- Turns a printer's endless steel belt at the discharge end.
- The belt is 290 wide and 0.15 thick (E = 193 GPa). Its bending stress should stay below 500 MPa, and each of its two runs pulls 200 N.
- The roller turns on two bearing hubs, one flush in each end: 57.75 outside, 14 long, each with three radial M3 threads at 120°, 7 from the end.
- The space between the axle's guides is 377 long.
- The belt is steered by slanting the axle. Nothing may stand proud under it or within a few millimetres of its edges.
- Slow running, up to 18°/s, indoors and warm.
- One per printer, 1,500 a year.

The strip sets the diameter. So wide a strip can't curl crosswise as it bends, which stiffens it by 1/(1 − 0.285²), with 0.285 as the steel's Poisson's ratio: 193,000 × 0.15/(0.919 × 500) asks for at least 63 mm. Drawn 6061 tube of 63.5 outside and 57.15 inside gives 496 MPa, only just under the limit, and needs no turning along its length.

Under 400 N it bends only about 0.01 mm between the hubs, so the 3.2 mm wall is ample. I leave it cylindrical. A crown would lift so thin and stiff a strip off the rest of the roller, and the axle does the steering.

At 340 long it leaves 25 mm beside each belt edge. The lathe faces the ends and bores them to 57.8, 14.5 deep, so the hubs slide in with 0.05 to spare. Three countersunk holes lie round each end, 7 mm in. That is outside the belt's path, and the heads still sit 0.25 below the surface.

The part in OpenSCAD (millimetres):

```openscad
// Front roller.

$fn = 96;
eps = 0.01;

clearance = 3.4;  // M3
sunk_head = 2.24;  // ISO 10642 head over thread size
screw = 3;

roller_d = 63.5;
roller_bore = 57.15;
roller_seat = 57.8;
roller_l = 340;
roller_chamfer = 0.5;

hub_l = 14;
hub_screw_y = 163;
hub_screw_angles = [31, 151, 271];
hub_screw_sunk = 0.25;

front_rings = [-hub_screw_y, hub_screw_y];
front_seat = hub_l + 0.5;

// Half section of the wall at one end, from the bore out to the rim, as (radius, z).
function wall_end(depth) = [
    [roller_bore / 2, roller_l / 2 - depth - 1],
    [roller_seat / 2, roller_l / 2 - depth],
    [roller_seat / 2, roller_l / 2 - 0.5],
    [roller_seat / 2 + 0.5, roller_l / 2],
    [roller_d / 2 - roller_chamfer, roller_l / 2],
    [roller_d / 2, roller_l / 2 - roller_chamfer]
];

module tube() {
    top = wall_end(front_seat);
    bottom = [for (i = [len(top) - 1 : -1 : 0]) [top[i][0], -top[i][1]]];
    rotate_extrude($fn = 240)
        polygon(concat(top, bottom));
}

// A countersunk clearance hole, drilled up z from the face at z = 0.
module sunk(size, depth, below = 0) {
    sink = sunk_head * size + 2 * below;
    translate([0, 0, -eps]) {
        cylinder(d = clearance, h = depth + eps);
        cylinder(r1 = sink / 2 + eps, r2 = 0.5, h = sink / 2 - 0.5 + eps);
    }
}

module roller_holes(rings) {
    for (z = rings, a = hub_screw_angles)
        rotate([0, 0, a])
            translate([roller_d / 2, 0, z])
                rotate([0, -90, 0])
                    sunk(screw, (roller_d - roller_bore) / 2 + 0.2, hub_screw_sunk);
}

difference() {
    tube();
    roller_holes(front_rings);
}
```
